- Holds a paint gun in front of a robot's tool flange, so that the nozzle stands 260 mm from the flange's face.
- Flange: ISO 9409-1-40-4-M6. Outside diameter 50, centre bore 25, four M6 and one 6 mm pin hole, all on a 40 mm circle.
- Gun: 0.95 kg. It has a 12 mm socket, 21 mm deep, whose mouth is 75 mm behind the nozzle. An M6 set screw bears 10 mm inside the mouth, on the side of the flange's pin hole. The paint hose joins the gun 81 mm from the stem's axis.
- Gun's centre of mass: about 220 mm from the flange.
- Loads: 10 N weight, and up to 100 N of hose pull, from any side.
- Paint, solvent and daily wiping.
- 40 a year.

The length is given: 260 − 75 = 185 mm from the flange to the step that the gun rests on. What I choose is the thickness.

With 110 N at the gun's centre, an 18 mm rod bends at its foot by 110 × 0.209 = 23 N m. That is 40 MPa, and the gun moves about 0.3 mm. It is stiff enough to spray with, and slim enough to wipe and to tie hoses past.

At the robot's end is a 54 mm disc, 8 mm thick, with a 4 mm spigot for the centre bore. Four 6.6 mm holes take the screws, and a reamed hole holds a 6 mm pin, so the stem always goes back at the same angle. A short cone joins rod and disc, and its 24 mm foot clears the screw heads by 3 mm.

The far end is an 11.95 mm spigot, 20 mm long. I turn the whole from one bar of stainless 304, which solvent doesn't attack.

On a plain round spigot, only friction would keep the gun from turning. That isn't enough: 100 N of hose pull, 81 mm from the axis, twists the gun with 8.1 N m. The set screw, tightened to 5 N m, presses with about 4 kN and would hold 2 × 0.15 × 4000 × 0.006 = 7 N m. So the spigot has a milled flat for the screw, 1 mm deep and 8 mm long, with its middle 10 mm from the step, on the pin's side. The screw's flat tip, 4 mm across, sits square on it. To turn, the gun must now lift the tip over its edge, 2 mm off the middle, as well as overcome the friction: 4000 × 0.002 + 0.15 × 4000 × (0.005 + 0.006) = 14.6 N m.

The part in build123d (millimetres):

```python
"""Gun stem. The robot flange's face is at z = 105 (HAND), and z runs toward the nozzle."""

import math
from build123d import *

CLEAR = {3: 3.4, 4: 4.5, 5: 5.5, 6: 6.6, 8: 9, 10: 11, 12: 13.5, 16: 17.5, 20: 22}  # ISO 273 clearance holes
TIGHT = 0.02
SLIP = 0.05
ADD, CUT = Mode.ADD, Mode.SUBTRACT
ON_Z = Plane.XY
CENTRE = ((0, 0),)


def polar(r, angle):
    return r * math.cos(math.radians(angle)), r * math.sin(math.radians(angle))


def circle_of(pcd, count, start=0, at=(0, 0)):
    return [(at[0] + x, at[1] + y) for x, y in (polar(pcd / 2, start + 360 * k / count) for k in range(count))]


def outline(corners):
    """A face from corners (u, v) or (u, v, radius)."""
    points, runs = [Vector(c[0], c[1]) for c in corners], []
    for k, (corner, p) in enumerate(zip(corners, points)):
        if len(corner) < 3 or not corner[2]:
            runs.append((p, p, None))
            continue
        a, b = (points[k - 1] - p).normalized(), (points[(k + 1) % len(points)] - p).normalized()
        half = math.radians(a.get_angle(b)) / 2
        start, end = p + a * (corner[2] / math.tan(half)), p + b * (corner[2] / math.tan(half))
        runs.append((start, end, Edge.make_three_point_arc(start, p + (a + b).normalized() * (corner[2] / math.sin(half) - corner[2]), end)))
    edges = []
    for (_, end, arc), (start, _, _) in zip(runs, runs[1:] + runs[:1]):
        edges += [arc] * bool(arc) + ([Edge.make_line(end, start)] if (start - end).length > 1e-6 else [])
    return Face(Wire(edges))


def rods(d, low, high, points=CENTRE, at=ON_Z, mode=ADD):
    with Locations(*[at.location * Pos(u, v, (low + high) / 2) for u, v in points]):
        Cylinder(d / 2, abs(high - low), mode=mode)


def holes(d, low, high, points=CENTRE, at=ON_Z):
    rods(d, low, high, points, at, CUT)


def turned(profile, at=ON_Z, mode=ADD):
    """A revolve of corners (diameter, z) or (diameter, z, chamfer)."""
    points, corners = [Vector(c[0] / 2, c[1]) for c in profile], []
    for k, (corner, p) in enumerate(zip(profile, points)):
        sides = (points[k - 1], points[(k + 1) % len(points)])
        corners += [tuple(p + (q - p).normalized() * corner[2])[:2] for q in sides] if len(corner) > 2 else [(p.X, p.Y)]
    revolve(at.location * Plane.XZ.location * outline(corners), Axis(at.origin, at.z_dir), mode=mode)


HAND = 105
TOOL_HOLES, TOOL_PIN, TOOL_D, TOOL_BORE = circle_of(40, 4, 45), [(20, 0)], 50, 25  # ISO 9409-1-40-4-M6
STEM_END = 290
STEM_D = 18
FLAT_DEEP, FLAT_L = 1, 8  # the spigot's flat, under the gun's set screw

with BuildPart() as p:
    turned([(0, HAND - 4), (TOOL_BORE - SLIP, HAND - 4, 0.5), (TOOL_BORE - SLIP, HAND), (TOOL_D + 4, HAND), (TOOL_D + 4, HAND + 8, 1), (STEM_D + 6, HAND + 8), (STEM_D, HAND + 11), (STEM_D, STEM_END),
            (12 - SLIP, STEM_END), (12 - SLIP, STEM_END + 20, 0.6), (0, STEM_END + 20)])
    holes(CLEAR[6], HAND, HAND + 8, TOOL_HOLES)
    holes(6 - TIGHT, HAND, HAND + 8, TOOL_PIN)
    with Locations((6 - SLIP / 2, 0, STEM_END + 10)):  # the flat, on the pin's side
        Box(2 * FLAT_DEEP, 12, FLAT_L, mode=CUT)

result = p.part
```
